Two people carry a chiller by plastic pocket grips, one in the front skin and one in the rear. Behind each grip, a part must pass the pull into the skin.

- Origin: centre of the grip, on the skin's outer face. Depth runs inward.
- The skin is painted steel, 1 mm thick, with an opening 133 mm wide and 29 mm high.
- The pocket is 132.6 mm wide and 28.6 mm high at its mouth, tapers by 1° a side, and is 24 mm deep. It pushes up with 220 N.
- Two bosses for 2.9 mm tapping screws end at depth 24 mm, 45 mm left and right of centre and 9 mm below it.
- Room: 125 mm to each side. Pipe insulation leaves 26 mm of depth up to 17 mm above centre, and 10 mm from there to 31 mm above.
- The same part must serve front and rear: 3,000 a year.

Plastic alone should not carry the unit, so a steel channel boxes the pocket in. Its roof lies less than 1 mm above the pocket. Under load the pocket rises against it, and the two screws only keep the grip in place.

The channel is 1 mm DC01 steel, laser-cut and folded. It can be spot-welded to the skin and painted with it. The roof reaches 23 mm inward, and only the skin holds it firmly. If the whole pull acts halfway along it and the back wall gives no help, the stress is 220 x 23 / 2 / 22 = 115 MPa over the pocket's 132 mm. Mild steel bears that: DC01 yields at 140 MPa or more.

The skin is weakest round its opening. The channel is therefore 220 mm long and passes the opening by 43.5 mm at each end. Laps 14 mm high, above and below, give the spot welds their seat and spread the load over sound sheet.

The back wall touches the bosses at 24 mm and ends at 25 mm, just short of the insulation. It has two 3.6 mm holes for the screws.

The part in CadQuery (millimetres):

```python
"""Grip channel.

The origin is on the floor under the chiller, GRIP_Z below the centre of the grip.
Y runs inward from the skin's outer face, Z runs up.
"""

import cadquery as cq

SKIN = 1
GRIP_Z = 352
GRIP_RIM = (140, 35)
GRIP_CUT = (133, 29)
GRIP_DEPTH = 24
GRIP_SCREWS, CHANNEL_L, WELD_LAP = [(-45, -9), (45, -9)], 220, 14

top, bottom = GRIP_Z + GRIP_CUT[1] / 2, GRIP_Z - GRIP_RIM[1] / 2

# Folded sheet, still with sharp bends
channel = (
    cq.Workplane("YZ")
    .polyline([
        (SKIN, top + WELD_LAP),
        (SKIN, top),
        (GRIP_DEPTH, top),
        (GRIP_DEPTH, bottom),
        (SKIN, bottom),
        (SKIN, bottom - WELD_LAP),
        (2 * SKIN, bottom - WELD_LAP),
        (2 * SKIN, bottom - SKIN),
        (GRIP_DEPTH + SKIN, bottom - SKIN),
        (GRIP_DEPTH + SKIN, top + SKIN),
        (2 * SKIN, top + SKIN),
        (2 * SKIN, top + WELD_LAP),
    ])
    .close()
    .extrude(CHANNEL_L / 2, both=True)
)

# Inside radius: one thickness
channel = (
    channel.edges("|X")
    .edges(cq.selectors.BoxSelector(
        (-1, 1.5 * SKIN, bottom - 2 * SKIN),
        (1, GRIP_DEPTH + SKIN / 2, top + 2 * SKIN),
    ))
    .fillet(SKIN)
)

# Outside radius: two thicknesses
channel = (
    channel.edges("|X")
    .edges("<Y or >Y")
    .edges(cq.selectors.BoxSelector(
        (-1, 0, bottom - 2 * SKIN),
        (1, GRIP_DEPTH + 2 * SKIN, top + 2 * SKIN),
    ))
    .fillet(2 * SKIN)
)

# Screw holes
channel = (
    channel.copyWorkplane(cq.Workplane("XZ", origin=(0, 0, GRIP_Z)))
    .pushPoints(GRIP_SCREWS)
    .hole(3.6)
)

result = channel
```
